- Datum: shaft axis, and the inner face of a 2.5 mm frame plate; distances run outward through the plate.
- The part holds the bearing nearest the belt drive on a track shaft, and it alone fixes the shaft endways.
- Bearing: self-aligning, 15 × 35 × 14 mm, from 6 to 20 mm.
- Plate: a 28.3 mm hole on the axis and two 6.6 mm holes, 26 mm to each side and 15 mm above it. Only the inner face can be reached with a driver.
- A 20 mm sleeve turns with the shaft and passes through the plate.
- Room: the track pulley turns around the part, 88 mm inside its rim from 6.5 mm on, with its web at 29 mm.
- Load: 830 N radial, mostly toward the rear. Wet, gritty surroundings.
- Yearly need: 600.

The radial load should not hang on two screws, so a 28 mm pilot fills the plate's hole: 830 / (28 × 2) = 15 MPa behind its 0.5 mm lead-in. Behind it a 72 mm flange, 10 mm thick, is tapped M6, because the screws come from the inner face. It clears the pulley's rim by 8 mm all round.

The bearing slides into a 35 mm seat against a shoulder at 6 mm. A circlip in a 37 mm groove stops it on the other side, so the shaft is located both ways without a cover. The seat ends at 24.5 mm, which leaves 2.9 mm of metal beyond the groove and 4.5 mm to the pulley's web. A 23 mm bore lets the sleeve turn free.

It is turned from 6061 bar, pilot and flange first, then the seat and groove, and anodised.

The part in FreeCAD (millimetres):

```python
"""Inner housing. Its shoulder and a circlip locate the drive shaft's inner bearing both ways"""

import FreeCAD as App
import Part
from FreeCAD import Vector

EDGE = 0.5  # lead-in on turned edges
B2202 = (15, 35, 14, 21)
BORE_GROOVE = (37, 1.6)
FRAME_T = 2.5
INNER_Y = 241  # outer face of the inner track frame
INNER_IN = INNER_Y - FRAME_T
INNER_BEARING_Y = 244.5
HOUSING_D = 44
HOUSING_FLANGE = (72, 10)
INNER_PILOT = 28
HOUSING_SCREWS = [(-26, 15), (26, 15)]


def holes(d, spots, reach):
    """Through holes that reach to both sides of the plane."""
    return [Part.makeCylinder(d / 2, 2 * reach, Vector(x, y, -reach)) for x, y in spots]


def turned(start, outside, inside, edge=EDGE):
    """Revolves steps (diameter, end along z) that begin at start, with a lead-in on every outer corner."""
    def line(steps):
        ends = [start] + [z for _, z in steps]
        return [Vector(d / 2, 0, z) for (d, _), a, b in zip(steps, ends, ends[1:]) for z in (a, b)]

    corners, points = line(outside) + line(inside)[::-1], []
    for before, here, after in zip(corners[-1:] + corners, corners, corners[1:] + corners[:1]):
        a, b = here - before, after - here
        broken = edge and a.cross(b).y < 0 and min(a.Length, b.Length) > 2.5 * edge
        points += [here - a * (edge / a.Length), here + b * (edge / b.Length)] if broken else [here]
    section = Part.Face(Part.makePolygon(points + points[:1]))
    return section.revolve(Vector(0, 0, 0), Vector(0, 0, 1), 360)


def groove(d0, d1, z0, width):
    return turned(z0, [(d1, z0 + width)], [(d0, z0 + width)], edge=0)


shoulder = INNER_BEARING_Y - INNER_IN
end = shoulder + B2202[2] + 4.5
housing = turned(0, [(INNER_PILOT, FRAME_T), (HOUSING_FLANGE[0], FRAME_T + HOUSING_FLANGE[1]), (HOUSING_D, end)], [(23, shoulder), (B2202[1], end)])
housing = housing.cut(groove(B2202[1] - 1, BORE_GROOVE[0], shoulder + B2202[2], BORE_GROOVE[1]))
housing = housing.cut(holes(6, HOUSING_SCREWS, end))

result = housing
Part.show(result)
```
